We need 8,000 a year of a part that holds a small gearmotor flat on a circuit board.

Datum: the board's top face and the gearbox's front face. The shaft axis is 5 mm above the board.

- Gearbox: 12 mm wide, 10 mm high, 9 mm long, with open sides. Its brass plates lie 5.4 to 6.2 and 8.2 to 9 mm behind the front face. Between them a 5.1 mm gear is centred 3 mm to the left, looking along the shaft toward the wheel, and 1.9 mm above the axis.
- Motor can: same width and height, to 22.8 mm behind the face.
- Board, 1.6 mm thick: 2.2 mm holes 12.5 mm behind the face and 10.2 mm to each side, for M2 x 8 screws from below. There are 1.6 mm holes 10.2 mm behind and 12.3 mm to each side.
- Room: 18 mm to each side; from 2 to 18 mm behind the face.

The wheel's load lifts the gearbox with 13 N, and a stalled wheel twists it with 56 mN·m. The motor must not slide along its axis.

The bracket must hold a metal box tightly although moulded sizes vary. So its channel is loose, 12.4 mm wide and 10.1 mm high, and only small crush ribs touch the motor. Two in the roof press the gearbox down by 0.1 mm, and four at the sides square it. The feet then seat flat on the board, and the screws don't bend it.

ABS lets the ribs crush without cracking. Walls are 1.5 mm.

Two 1.7 mm keys enter the 2 mm gap between the brass plates and stop the motor from sliding. The key on the gear's side is only 1.2 mm long, so it ends above the gear's widest point.

Lifted ahead of its screws, the bracket tips about its rear edge, so each screw takes 13 x 9.6 / 4.45 / 2 = 14 N. Each ear is 5 mm high, with a pocket in which ribs hold an M2 lock nut during assembly. Two 1.5 mm pegs set the bracket's position.

CAD program (FreeCAD, mm):

```python
"""Motor bracket. z = 0 is the underside of its feet, which seat on the board; +x points to the wheel, and x = 0 is the bracket's middle, 11.2 mm behind the gearbox's front face. Only the crush ribs bear on the motor."""

import math

import FreeCAD as App
import Part
from FreeCAD import Vector

SIDES = (1, -1)  # left, right
DRAFT = 1
M2_HOLE = 2.2
CRUSH_RIB, CRUSH, SEAT_PLAY, RIB_START = 0.4, 0.2, 0.1, 0.4  # the bracket grips motor and nuts by tight ribs in a seat with play
PEG_D = 1.5
PEG_L = 1.4
TYRE_W = 17
TYRE_LIP = 4
TRACK = 88
HUB_W = TYRE_W - 2 * TYRE_LIP
MOTOR_W = 12
MOTOR_H = 10
GEARBOX_L = 9
SHAFT_ROUND = 2
MOTOR_X = TRACK / 2 - HUB_W / 2 - SHAFT_ROUND
PLATE_T, MID_PLATE = 0.8, -6.2
BRACKET_L, BRACKET_WALL, BRACKET_X = 11.5, 1.5, 26.3
EAR_W, EAR_H, EAR_Y, EAR_X, EAR_REACH = 8, 5, 10.2, -1.3, 13.8
NUT_AF, NUT_POCKET = 4, 1.8  # M2 nylon-insert nuts, each held in its pocket by three crush ribs
KEY_W, KEY_DEEP, SHORT_KEY, LEAD_IN = 1.7, 0.5, 1.2, 1.5
CHANNEL_W, CHANNEL_H = MOTOR_W + 0.4, MOTOR_H + SEAT_PLAY
ROOF_RIB_Y, SIDE_RIB_X, SIDE_CRUSH = 5.1, -4.5, 0.1
EAR_PEG = (1, 12.3)


def rib_centre(across):
    """How far from its axis the crush ribs for a motor or nut of this size stand."""
    return (across - CRUSH + CRUSH_RIB) / 2


def inset(height, draft):
    """How far a drafted wall leans in over this height."""
    return height * math.tan(math.radians(draft))


def rectangle(x, y, z, length, width):
    a, b = length / 2, width / 2
    corners = [Vector(x + i * a, y + j * b, z) for i, j in ((-1, -1), (1, -1), (1, 1), (-1, 1))]
    return Part.makePolygon(corners + corners[:1])


def rounded_rectangle(x, z, length, width, radius):
    a, b = length / 2 - radius, width / 2 - radius
    arcs = [
        Part.makeCircle(radius, Vector(x + i * a, j * b, z), Vector(0, 0, 1), start, start + 90)
        for i, j, start in ((1, 1, 0), (-1, 1, 90), (-1, -1, 180), (1, -1, 270))
    ]
    edges = []
    for arc, following in zip(arcs, arcs[1:] + arcs[:1]):
        edges += [arc, Part.makeLine(arc.Vertexes[-1].Point, following.Vertexes[0].Point)]
    return Part.Wire(edges)


def peg():
    pin = Part.makeCylinder(PEG_D / 2, PEG_L, Vector(0, 0, -PEG_L))
    return pin.makeChamfer(0.3, [e for e in pin.Edges if e.CenterOfMass.z < -PEG_L + 0.01])


def trapezoid_bar(width, height, lean):
    """A bar along x, its sides leaning in by this angle from the vertical."""
    low, high = width / 2, width / 2 - inset(height, lean)
    points = [Vector(-BRACKET_L, y, z) for y, z in ((-low, 0), (low, 0), (high, height), (-high, height))]
    return Part.Face(Part.makePolygon(points + points[:1])).extrude(Vector(2 * BRACKET_L, 0, 0))


def top_edges(shape, height):
    """The edges along x at the top of a shape centred on x = 0."""
    return [e for e in shape.Edges if e.CenterOfMass.z > height - 0.01 and abs(e.CenterOfMass.x) < 1]


def bracket_channel():
    channel = trapezoid_bar(CHANNEL_W, CHANNEL_H, DRAFT * 0.6)
    channel = channel.makeFillet(0.4, top_edges(channel, CHANNEL_H))
    return channel.fuse(trapezoid_bar(CHANNEL_W + 0.6, LEAD_IN / 2, 30)).removeSplitter()


rear_plate = MOTOR_X - GEARBOX_L - BRACKET_X
key_x = rear_plate + (GEARBOX_L + MID_PLATE + PLATE_T) / 2
nuts = [(EAR_X, s * EAR_Y) for s in SIDES]

height = CHANNEL_H + BRACKET_WALL
a, b, lean = BRACKET_L / 2, CHANNEL_W / 2 + BRACKET_WALL, inset(height, DRAFT)
bracket = Part.makeWedge(-a, 0, -b, -b + lean, -a + lean, a, height, b, b - lean, a - lean)
bracket.rotate(Vector(0, 0, 0), Vector(1, 0, 0), 90)
bracket = bracket.makeFillet(0.8, top_edges(bracket, height))

# the ears are drafted past their height, then cut level
lean = inset(EAR_H + 1, DRAFT)
ears = Part.makeLoft([
    rounded_rectangle(EAR_X, 0, EAR_W, 2 * EAR_REACH, 2.5),
    rounded_rectangle(EAR_X, EAR_H + 1, EAR_W - 2 * lean, 2 * (EAR_REACH - lean), 2.5 - lean),
], True, True)
ears = ears.cut(Part.makeBox(2 * EAR_W, 4 * EAR_REACH, 2, Vector(EAR_X - EAR_W, -2 * EAR_REACH, EAR_H)))
bracket = bracket.fuse(ears).removeSplitter()
bracket = bracket.makeFillet(0.2, [
    e for e in bracket.Edges
    if abs(e.CenterOfMass.z - EAR_H) < 0.01 and abs(e.CenterOfMass.y) < b and e.BoundBox.YLength < 0.01
])
bracket = bracket.cut(bracket_channel())

grips = []
for s, length in ((1, SHORT_KEY), (-1, CHANNEL_H - LEAD_IN)):  # tapered keys between the gearbox plates; the short one ends above the gear's widest point
    key_y = s * (MOTOR_W / 2 - KEY_DEEP + 0.6)
    lean = inset(length, 2 * DRAFT)
    grips.append(Part.makeLoft([
        rectangle(key_x, key_y, CHANNEL_H - length, KEY_W - 2 * lean, 1.2 - 2 * lean),
        rectangle(key_x, key_y, CHANNEL_H, KEY_W, 1.2),
    ], True, True))
for s in SIDES:  # crush ribs beside the walls hold the gearbox down by its plates
    start = Vector(rear_plate, s * ROOF_RIB_Y, MOTOR_H / 2 + rib_centre(MOTOR_H))
    grips.append(Part.makeCylinder(CRUSH_RIB / 2, BRACKET_L / 2 - rear_plate - 0.2, start, Vector(1, 0, 0)))
for x in (SIDE_RIB_X, rear_plate + PLATE_T / 2):  # and these square it
    for s in SIDES:
        start = Vector(x, s * rib_centre(MOTOR_W + CRUSH - SIDE_CRUSH), LEAD_IN)
        grips.append(Part.makeCylinder(CRUSH_RIB / 2, CHANNEL_H - LEAD_IN, start))
bracket = bracket.multiFuse(grips).removeSplitter()

pocket_flat = (NUT_AF + SEAT_PLAY) / 2
pocket_corner = pocket_flat / math.cos(math.radians(30))
for x, y in nuts:
    corners = [
        Vector(x + pocket_corner * math.cos(math.radians(t)), y + pocket_corner * math.sin(math.radians(t)), EAR_H)
        for t in range(0, 360, 60)
    ]
    pocket = Part.Face(Part.makePolygon(corners + corners[:1])).extrude(Vector(0, 0, -NUT_POCKET))
    bracket = bracket.cut(pocket)
bracket = bracket.makeChamfer(0.3, [
    e for e in bracket.Edges
    if any(e.CenterOfMass.distanceToPoint(Vector(x, y, EAR_H)) < pocket_flat + 0.01 for x, y in nuts)
])

nut_ribs = []
for x, y in nuts:
    for t in (30, 150, 270):
        start = Vector(
            x + rib_centre(NUT_AF) * math.cos(math.radians(t)),
            y + rib_centre(NUT_AF) * math.sin(math.radians(t)),
            EAR_H - NUT_POCKET,
        )
        nut_ribs.append(Part.makeCylinder(CRUSH_RIB / 2, NUT_POCKET - RIB_START, start))
bracket = bracket.multiFuse(nut_ribs).removeSplitter()
for x, y in nuts:
    bracket = bracket.cut(Part.makeCylinder(M2_HOLE / 2, EAR_H + 2, Vector(x, y, -1)))
pegs = [peg().translated(Vector(EAR_PEG[0], s * EAR_PEG[1], 0)) for s in SIDES]
bracket = bracket.multiFuse(pegs).removeSplitter()

result = bracket
Part.show(result)
```
